Used pipette tips, 60 mm long and 8.5 mm across, are dropped four at a time, in a row 36 mm long, through a machine's deck. Design the duct that leads them to the bin.

Heights count from the deck's top. The deck is 6 mm thick, with an opening of 101 x 151 mm. A 3 mm collar rests on it and carries the duct; the collar's hole is 100.3 x 150.3 mm with 4 mm corner radii. The bin's rim is 303 mm below the deck, its mouth 128 x 301 mm with its centre 54 mm forward of the opening's, and the bin is pulled out forward on a drawer, so the duct must not touch it.

There is no load but the duct's own weight. Tips carry sample residue, so the inside must be smooth and easy to wipe, and it must lift out for cleaning. 150 a year.

Stock aluminium tube has nearly sharp corners, which would foul the 4 mm radii of the collar's hole by 1.4 mm. So I fold the duct from 2 mm aluminium sheet as two channels, which together measure 100 x 150 mm outside, with corner radii of 4 mm outside and 2 mm inside. Their two lengthwise seams are butt-welded and ground flush inside and out, so that no residue collects there. The outside fits the collar's hole with 0.15 mm all round, ready for welding. Inside, 96 x 146 mm is ample for a 36 mm row of tips.

The length is 243 mm. The top is flush with the collar, 3 mm above the deck, and the lower end hangs 240 mm below the deck. That leaves 63 mm above the bin's rim, so the drawer runs out freely. The bin's mouth is wider than the duct on all sides, which catches tips that fall at a slant.

It weighs about 0.65 kg and rests on its collar without screws, so it lifts straight out. Black powder coat goes on after welding.

CAD program (build123d, mm):

```python
"""Tip chute."""

from build123d import *

SKIN = 2
TUBE_WALL = 4
CHUTE = (100, 150)
CUT = Mode.SUBTRACT


def outline(corners):
    """A face through corners (x, y) or (x, y, radius)."""
    face = Face(Wire.make_polygon([c[:2] for c in corners]))
    for x, y, radius in (c for c in corners if c[2:] and c[2]):
        face = face.fillet_2d(radius, [face.vertices().sort_by_distance((x, y, 0))[0]])
    return face


def prism(plane, corners, start, end, mode=Mode.ADD):
    """Sketches the outline on the plane and extrudes it from start to end along the normal."""
    with BuildSketch(plane.offset(start)) as sketch:
        add(outline(corners))
    extrude(sketch.sketch, end - start, dir=plane.z_dir, mode=mode)


def oblong(centre, wide, high, radius=0):
    return [(centre[0] + a * wide / 2, centre[1] + b * high / 2, radius) for a, b in ((-1, -1), (1, -1), (1, 1), (-1, 1))]


def tube(plane, wide, high, start, end, wall=TUBE_WALL):
    prism(plane, oblong((0, 0), wide, high, 2 * wall), start, end)
    prism(plane, oblong((0, 0), wide - 2 * wall, high - 2 * wall, wall), start, end, CUT)


with BuildPart() as chute:
    tube(Plane.XY, *CHUTE, -240, 3, SKIN)

result = chute.part
```
